- Job: hold 32 loose hardwood triangles together as one wall tile until it is on the wall, and stay on it afterwards.
- Datum: the centre of the tile's flat back. The wood covers 299.5 x 299.5 mm; on the smallest tiles, 298.6 mm.
- Joints 0.5 mm wide cross the whole back at 0 and ±75 mm in both directions. A fitter parts the tile there with a hand knife.
- The 45-degree corner triangles have short sides of 74 and 73 mm on the rim, and backs of 2,737 mm². At least 85 per cent of every back must be covered.
- Nothing may show at the rim.
- Paste adhesive on the wall must reach the wood.
- Up to 3 mm is free behind the wood.
- Load: 7.2 N, the whole tile lifted by one triangle.
- Dry rooms; each triangle swells and shrinks by about 0.5 mm a year.
- 20,000 a year.

Paste has to pass through this part and a knife has to cut it, so it is an open textile and not a board. I choose resin-set nylon mesh, 0.3 mm thick: it gives as the wood moves, and its set threads need no hem. PVAc glue on the backs of the triangles holds it.

A 295 mm square leaves 2.25 mm of bare wood at each edge, and still 1.8 mm on the smallest tile, so the mesh stays out of sight. The corner triangles limit how far it can shrink. They lose a strip along both short sides, which leaves 69.5² / 2 = 2,415 mm² of about 2,737 mm², or 88 per cent. A margin of 3 mm would fall below 85, so it is laid within 0.5 mm of centre.

The corners have a 3 mm radius, which leaves no point to lift. At 20,000 a year, a steel-rule die cuts one square a stroke from the roll.

CAD program (CadQuery, mm):

```python
"""Backing mesh."""

import cadquery as cq

TILE = 300  # as laid, one joint included
MESH_THICKNESS = 0.3
MESH_INSET = 2.5
MESH_CORNER_RADIUS = 3
MESH_SIDE = TILE - 2 * MESH_INSET

# The open weave, which lets the wall adhesive through, is drawn as a plain sheet
result = (
    cq.Workplane("XY")
    .rect(MESH_SIDE, MESH_SIDE)
    .extrude(MESH_THICKNESS)
    .edges("|Z")
    .fillet(MESH_CORNER_RADIUS)
)
```
